The arms of this care robot hang still and carry nothing, but residents will pull on them. One shape must serve left and right.

Datum: centre of the mounting face at the shoulder. The face leans 6.9° from upright, its upper edge nearer the trunk. It meets an 82 mm round washer. M5 bolts come through at 13 mm fore and aft and 19.5 mm up and down, and 4 mm pins at 22 mm up and down. Inside the arm they enter two steel backing plates, 4.76 mm thick, segments of a 35.5 mm radius disc, each 61.7 x 23 mm. You must provide their way in.

The hand's centre is 61 mm outboard and 502 mm below the datum. The trunk bulges to 13 mm outboard, 208 mm down; the robot's width allows 118 mm outboard.

Load: 60 N outward at the hand, 30 N m here. Damp warmth, disinfectant. 400 pieces a year.

A fixed arm can be one hollow piece, so I choose rotomoulded PA6, 3 mm thick and painted. It has no seam to open where people grip it. It is symmetrical front to back: turned half round, the right arm is the left one.

The shoulder is an 82 mm tube that bends down into a sleeve of about 91 mm. Below come a forearm that tapers from 76 to 68 mm and an 82 mm ball for the hand. The sleeve passes the trunk's bulge with a few millimetres to spare. As a tube, the shoulder sees only 30,100 / 14,200 mm³ = 2 MPa.

The flat end wall is the critical place, as each loaded bolt pulls with about 386 N. A 64 x 25 mm window in it lets the backing plates in one after the other. They then spread over the wall to within 2.5 mm of the tube's inner side, so little nylon is free to bend. That joint is to be tested.

The part in FreeCAD (millimetres):

```python
"""Arm, as it hangs on the robot's left.

The origin is on the floor under the robot's middle: x points outboard, y aft, z up.
The brief's datum, the centre of the mounting face, lies at (181.5, 0, 1108.4).
"""

import math

import FreeCAD as App
import Part
from FreeCAD import Vector

SIDES = (-1, 1)
WALL = 3
HIP_Z = 623
TORSO_ROWS = ((HIP_Z, 362, -125, 125, 54), (760, 383, -133, 131, 56), (900, 388, -134, 132, 56), (1050, 371, -125, 127, 52), (1240, 325, -104, 114, 46))  # z, width, front, back, corner
SHOULDER_Z, ARM_X, SHOULDER_D = 1108, 242, 82
SLEEVE_Z, SLEEVE_D = (895, 1061), 90
FOREARM_D, WRIST_D, BALL_D, BALL_Z = 76, 68, 82, 606
(_Z0, _W0, *_), (_Z1, _W1, *_) = TORSO_ROWS[-2:]  # above the hatch, flanks and back are flat
FLANK_LEAN = math.atan2((_W0 - _W1) / 2, _Z1 - _Z0)
SHOULDER = App.Placement(
    Vector(_W0 / 2 - (SHOULDER_Z - _Z0) * math.tan(FLANK_LEAN), 0, SHOULDER_Z),
    App.Rotation(Vector(0, 1, 0),
                 Vector(-math.sin(FLANK_LEAN), 0, math.cos(FLANK_LEAN)),
                 Vector(math.cos(FLANK_LEAN), 0, math.sin(FLANK_LEAN))))


def grid(dx, dy, x=0.0, y=0.0):
    """Four places, dx by dy apart, round x, y."""
    return [(x + i * dx / 2, y + j * dy / 2) for j in SIDES for i in SIDES]


DOWEL_HOLE = 4.3
ARM_BOLTS, ARM_DOWELS = grid(26, 39), [(0, s * 22) for s in SIDES]
ROOT_WAY = (64, 25, 4)
SHEET = 3.04
CLEAR = {3: 3.4, 4: 4.5, 5: 5.5, 6: 6.6, 8: 9}


def arm_body(wall=0.0):
    """The arm on the +x side: the shoulder's bend, the sleeve, the forearm and the ball."""
    r, (low, high), rise, rings = SHOULDER_D / 2, SLEEVE_Z, SLEEVE_Z[1] + 2, []
    over, under = (SHOULDER.multVec(Vector(0, s * r, 0)) for s in (1, -1))
    for t in map(math.radians, range(0, 91, 15)):  # the rings fan out round the armpit
        outer, inner = (Vector(p.x + (x - p.x) * math.sin(t), 0, rise + (p.z - rise) * math.cos(t))
                        for p, x in ((over, ARM_X + r), (under, ARM_X - r)))
        across = outer - inner
        ring = Part.makeCircle(across.Length / 2 - wall)
        ring.Placement = App.Placement(
            (outer + inner) * 0.5,
            App.Rotation(across * -1, Vector(0, 1, 0), Vector(across.z, 0, -across.x)))
        rings.append(Part.Wire([ring]))
    bend = Part.makeLoft(rings, True, False, False, 8)
    outboard = Part.makeBox(200, 200, 200, Vector(-100, -100, SHEET + wall))
    bend = bend.common(outboard.transformed(SHOULDER.toMatrix()))

    def at(x, z):
        """A point of the half profile, x from the arm's axis."""
        return Vector(ARM_X - x, 0, z)

    ball_r, blend = BALL_D / 2 - wall, 6 + wall
    ball, bottom = at(0, BALL_Z), at(0, BALL_Z - ball_r)
    cuff = at(SLEEVE_D / 2 - 1.5 - wall, low + 5 + 0.4 * wall)
    top = at(SLEEVE_D / 2 - 1.5 - wall, high - 3 - 0.4 * wall)
    forearm = at(FOREARM_D / 2 - wall, low + 0.4 * wall)
    wrist = at(WRIST_D / 2 - wall, BALL_Z + math.sqrt(ball_r ** 2 - (WRIST_D / 2 - wall) ** 2))

    # the fillet at the wrist touches the forearm's line and the ball
    down = (wrist - forearm).normalize()
    out = Vector(down.z, 0, -down.x)
    q = forearm + out * blend - ball
    along = -q.dot(down) - math.sqrt(q.dot(down) ** 2 - q.dot(q) + (ball_r + blend) ** 2)
    on_forearm = forearm + down * along
    centre = on_forearm + out * blend
    on_ball = ball + (centre - ball) * (ball_r / (ball_r + blend))
    middle = centre + (wrist - centre).normalize() * blend

    edges = Part.makePolygon([bottom, at(0, rise), at(r - wall, rise), at(r - wall, high - 0.4 * wall), top]).Edges
    edges.append(Part.Arc(top, at(SLEEVE_D / 2 + 0.5 - wall, (low + high) / 2), cuff).toShape())
    edges += Part.makePolygon([cuff, forearm, on_forearm]).Edges
    edges.append(Part.Arc(on_forearm, middle, on_ball).toShape())
    edges.append(Part.Arc(on_ball, at(ball_r, BALL_Z), bottom).toShape())
    half = Part.Face(Part.Wire(edges))
    body = half.revolve(Vector(ARM_X, 0, 0), Vector(0, 0, 1), 360)
    return body.fuse(bend).removeSplitter()


def holes_at(places, d, deep, over=2.0):
    """Holes into the arm's root, from over its face to deep under it."""
    return [Part.makeCylinder(d / 2, deep + over, Vector(x, y, SHEET - over)) for x, y in places]


def rounded(width, height, corner, over, under):
    """An opening with round corners through the arm's root."""
    block = Part.makeBox(width, height, over + under, Vector(-width / 2, -height / 2, SHEET - over))
    return block.makeFillet(corner, [e for e in block.Edges if e.BoundBox.ZLength > 1])


HOLE_DEEP = WALL + 3

skin = arm_body().cut(arm_body(WALL))
tools = [rounded(*ROOT_WAY, 1, WALL + 1)]
tools += holes_at(ARM_BOLTS, CLEAR[5], HOLE_DEEP)
tools += holes_at(ARM_DOWELS, DOWEL_HOLE, HOLE_DEEP)
skin = skin.cut([tool.transformed(SHOULDER.toMatrix()) for tool in tools])

result = skin.removeSplitter()
Part.show(result)
```
